Two equal arms, 24 a year, hang a gripper from its tilt axis and take the push of the cylinder that tips it, 44 kN in all, of which up to 11 kN acts crosswise. From the tilt axis, a hub of 60 mm diameter lies at the centre, the boss of the cylinder's lower pin, 54 mm in diameter, 5 mm ahead and 415 mm below, and the gripper's upright back plate 59 mm ahead, reaching down to 250 mm below. A fixed boss of 54 mm diameter crosses the arms' path 100 mm from the axis; seen from the gripper it moves from 30° above straight back to 60° below. The controller ends the tilt there; the cylinder itself is fully closed only at 65°.

Everything lies in one plane, so each side is a single flat plate of 15 mm S355, cut by laser. The hub and the boss pass through round holes with 0.4 mm of room and are welded in. The bearing surfaces are bored in those turned parts, not in this one.

The straight front edge gives 272 mm of weld on the back plate. Below it the arm stands free for 173 mm. Half the crosswise push, 5.5 kN, bends it there with 0.95 kN m. Half the lengthwise push, 21 kN, pulls 13.5 mm behind the middle of the plate and adds 0.28 kN m. The plate is about 81 mm wide at that point, so the bending stress is about 75 MPa. With 17 MPa of direct pull the rear edge bears about 92 MPa, well below the 355 MPa at which the steel yields.

The rear edge has a hollow of 30 mm radius, centred where the fixed boss arrives with the cylinder fully closed, 65° below straight back. It leaves 3 mm round the boss. A straight edge from hub to lower pin would strike it before 60°.

The arm so clears the boss over the cylinder's whole stroke, even if the controller fails to end the tilt. With the hollow centred at 60°, the boss would strike the rear edge at 62°, and with the cylinder fully closed it would need 4.5 mm more room.

The model, in CadQuery:

```python
"""Tilt arm."""

import math
import cadquery as cq


def polar(radius, degrees, about=(0, 0)):
    return (about[0] + radius * math.cos(math.radians(degrees)), about[1] + radius * math.sin(math.radians(degrees)))


BOOM_L, BOOM_LEAN = 1850, 22.5  # forward of upright
FOREARM_L, FOREARM_LEAN = 1900, 31  # forward of hanging
SHOULDER = (140, 1450)
ELBOW = polar(BOOM_L, 90 + BOOM_LEAN, SHOULDER)
WRIST = polar(FOREARM_L, 270 - FOREARM_LEAN, ELBOW)
SWIVEL_Y = WRIST[0] - 230
TILT = (SWIVEL_Y + 117, 1020)
TILT_LEVER, TILT_BASE = (100, 0), (-5, -415)  # the tilt cylinder's pins, from the tilt axis
GRIP_Y = SWIVEL_Y - 13
TILT_CLOSED = 65  # the tilt at which the cylinder is fully closed, past the controller's 60
WELD_GAP = 0.4
TILT_HUB_D = 60
TILT_BOSS_D = 54
ARM_T = 15
PALM_GAP = 112
PALM_T = 15
PALM_BOTTOM = 770


def band(*circles):
    """The outline of a band laid anticlockwise round circles (x, y, radius); a negative radius is a hollow."""
    normals = []
    for (x0, y0, r0), (x1, y1, r1) in zip(circles, circles[1:] + circles[:1]):
        normals.append(math.degrees(math.atan2(y1 - y0, x1 - x0) - math.acos((r0 - r1) / math.hypot(x1 - x0, y1 - y0))))
    x, y, r = circles[0]
    outline = cq.Workplane("XY").moveTo(*polar(r, normals[-1], (x, y)))
    for k, (x, y, r) in enumerate(circles):
        sweep = (normals[k] - normals[k - 1]) % 360 - 360 * (r < 0)
        if r:
            outline = outline.threePointArc(*[polar(r, normals[k - 1] + sweep * f, (x, y)) for f in (0.5, 1)])
        *after, r_after = circles[(k + 1) % len(circles)]
        outline = outline.lineTo(*polar(r_after, normals[k], after))
    return outline.close()


PALM_BACK = GRIP_Y + PALM_GAP / 2 + PALM_T

back, low = PALM_BACK - TILT[0], PALM_BOTTOM + 8 - TILT[1]
plate = (
    band((0, 0, 42), (back, 30, 0), (back, low, 0), (*TILT_BASE, 38), (*polar(TILT_LEVER[0], -TILT_CLOSED), -TILT_BOSS_D / 2 - 3))
    .moveTo(0, 0)
    .circle((TILT_HUB_D + WELD_GAP) / 2)
    .moveTo(*TILT_BASE)
    .circle((TILT_BOSS_D + WELD_GAP) / 2)
    .extrude(ARM_T)
)

result = plate
```
